This is the upright guide in the leg head at each end of a folding welding table. The post that carries the top slides in it and is pinned at four heights.

Heights are from the leg hinge line. The post is 23.8 mm square. At its lowest it reaches from 228 below to 192 above, and it rises 150. A brace on the post comes down to 100. A 6.35 mm pin crosses sideways at 59, and an M8 screw presses the post from the front at 80 with 1.9 kN.

Two cheeks touch the guide's sides with 12 mm pads at 20, 28.6 mm apart; the rest of each cheek stands 1 mm off. Stop plates touch its front and rear, also 28.6 mm apart. Against them the legs, 28.6 mm wide, push inward between heights 2 and 46 with up to 4.7 kN each. The post brings 870 N down, or 64 Nm fore and aft.

It must stand damp and spatter. Plan for 40,000 a year.

One stock size answers both fits. Square tube of 28.6 mm with a 1.9 mm wall meets the cheeks and stop plates outside, and its 24.8 mm bore leaves 1 mm in all for coating and sliding. It is S235, sawn and drilled in a jig.

The sleeve runs from 56 below the hinge line to 94 above, 150 mm in all. The top clears the brace by 6 mm, and the post still fills the bore at its highest. That length keeps the end forces from the tipping moment to 64/0.15 = 430 N.

As the tube is as wide as the legs, their push goes straight into its side walls: 4,700/(2 × 1.9 × 44) = 28 MPa. The pin runs in 7 mm holes at 870/(2 × 1.9 × 6.35) = 36 MPa.

A 1.9 mm wall won't hold the screw's thread, so the front has a 10.5 mm hole for the pilot of a weld nut. The welded head is powder coated with that thread masked.

The part in build123d (millimetres):

```python
"""Sleeve. Heights are from the floor, with the leg hinge line at 528; the front is at -y."""

from build123d import *

INCH = 25.4
PIN_Z = 587
PIN_HOLE = 7
KNOB_Z = 608
WELD_NUT_PILOT = 10.5
SLEEVE, SLEEVE_WALL, SLEEVE_FOOT_Z, SLEEVE_TOP_Z = INCH * 9 / 8, 1.9, 472, 622  # as wide as the legs, so that the cheeks need no joggle
PIN_D = INCH / 4
PIN_SAG = (PIN_HOLE - PIN_D) / 2  # the post rests on the pin, and the pin on the head


def box_section(w, h, wall):
    with BuildSketch() as section:
        RectangleRounded(w, h, 1.5 * wall)
        RectangleRounded(w - 2 * wall, h - 2 * wall, 0.5 * wall, mode=Mode.SUBTRACT)
    return section.sketch


with BuildPart() as sleeve:
    with BuildSketch(Plane.XY.offset(SLEEVE_FOOT_Z)):
        add(box_section(SLEEVE, SLEEVE, SLEEVE_WALL))
    extrude(amount=SLEEVE_TOP_Z - SLEEVE_FOOT_Z)
    with Locations(Plane.YZ), Locations((0, PIN_Z + PIN_SAG)):
        Hole(PIN_HOLE / 2)
    with Locations(Plane.XZ.offset(SLEEVE / 2)), Locations((0, KNOB_Z)):
        Hole(WELD_NUT_PILOT / 2, SLEEVE_WALL)

result = sleeve.part
```
